Please design the upright beam that ties the front and rear cross-members of a quadcopter's body together, one on each side. Coordinates are x forward and z up, in mm, from the aircraft's datum.

The front cross-member offers M5 threads at (87.5, 271.5), (102, 271.5) and (102, 252), with 4 mm dowels at (86.5, 262.5) and (103.5, 261.75). The rear one has M5 at (-72.5, 149.5), (-87, 149.5) and (-87, 130), with dowels at (-71.5, 140.5) and (-88.5, 139.75). M3 screws hold a deck at x = -60, -47, 37 and 55, z = 147.5; a leg bracket at x = 79.5 and 90.5, z = 142 and 152; and the skin at (-78, 235), (66, 235), (-52, 172) and (52, 176). On each side the skin also carries two USB-C modules, 32 mm long and 16 mm high, centred near (-23, 158) and (11, 158); they reach in through the beam's plane and must not touch it.

At full thrust each cross-member brings 110 N upwards and 33 N m in the beam's plane. It works outdoors, and every gram counts. We need 3,000 a year.

The main load lies in one plane, so a flat plate does the job, and laser cutting needs no die at 3,000 a year. The dowels set the material. If the screws' friction is ignored, 33 N m across two dowels 17 mm apart puts 1.9 kN on each. In a 3.04 mm plate that is 1,940 / (4 x 3.04) = 160 MPa of bearing pressure. A soft sheet alloy would be near its yield; 7075-T6 has about three times that.

The outline steps up from the low rear joint to the high front one, 201 mm long and 158 mm high overall. Five windows with 3 mm corners take out metal and leave diagonal struts between the joints. The long low one also lets the two USB-C modules through, with 1 mm to spare at either end.

At each joint one dowel hole is reamed to 4.03 mm and locates the beam. The other is 4.1 mm: it only stops rotation, and its play takes up the scatter in the dowels' spacing. The plate is anodised against weather.

The model, in CadQuery:

```python
"""Side beam. Drawn flat: its y is the aircraft's z."""

import cadquery as cq

CLEAR = {2.5: 2.9, 3: 3.4, 4: 4.5, 5: 5.5}
FRONT_X, FRONT_Z, REAR_X, REAR_Z = 75, 259, -60, 137  # where the axes of each pair of arms cross
HORN_BOLTS, HORN_DOWELS = [(12.5, 12.5), (27, 12.5), (27, -7)], [(11.5, 3.5), (28.5, 2.75)]  # x, z
FRAME_DOWEL = (4, 10)
DOWEL_SLIP = 0.03
BEAM_T = 3.04
BEAM_OUTLINE = [(-93, 120), (-85, 120), (-65, 140), (98, 136), (108, 170), (108, 278), (81, 278), (65, 246), (-93, 246)]
BEAM_WINDOWS = [[(-40, 148), (28, 148), (28, 168), (-40, 168)], [(-81, 178), (-81, 222), (-46, 222)], [(-58, 183), (-20, 231), (14, 183)],
                [(-2, 233), (52, 233), (27, 192)], [(44, 190), (70, 224), (96, 224), (96, 190)]]
FLANK_SCREWS = [(-78, 235), (66, 235), (-52, 172), (52, 176)]  # x, z
DECK_SCREWS = [(x, 147.5) for x in (-60, -47, 37, 55)]
KNUCKLE_SCREWS = [(x, z) for x in (79.5, 90.5) for z in (142, 152)]  # x, z on the side beam


def outline(points, radius):
    return cq.Workplane("XY").polyline(points).close().extrude(BEAM_T).edges("|Z").fillet(radius)


def on_horns(places):
    """x and z on a side beam, for the front and the rear cross-member."""
    return [(FRONT_X + x, FRONT_Z + z) for x, z in places] + [(REAR_X - x, REAR_Z + z) for x, z in places]


def beam_holes():
    """x, z and diameter of each screw hole in a side beam."""
    return [(x, z, CLEAR[5]) for x, z in on_horns(HORN_BOLTS)] + [(x, z, CLEAR[3]) for x, z in FLANK_SCREWS + DECK_SCREWS + KNUCKLE_SCREWS]


def beam_dowels():
    """At each cross-member one dowel fits closely; the other only stops it from turning, and has room for the scatter of their distance."""
    fits = [FRAME_DOWEL[0] + DOWEL_SLIP, FRAME_DOWEL[0] + 0.1] * 2
    return [(x, z, d) for (x, z), d in zip(on_horns(HORN_DOWELS), fits)]


machined = True

beam = outline(BEAM_OUTLINE, 3)
for window in BEAM_WINDOWS:
    beam = beam.cut(outline(window, 3))

beam = beam.faces(">Z").workplane(origin=(0, 0, 0))
for x, z, d in beam_holes() + (beam_dowels() if machined else []):
    beam = beam.pushPoints([(x, z)]).hole(d)

result = beam
```
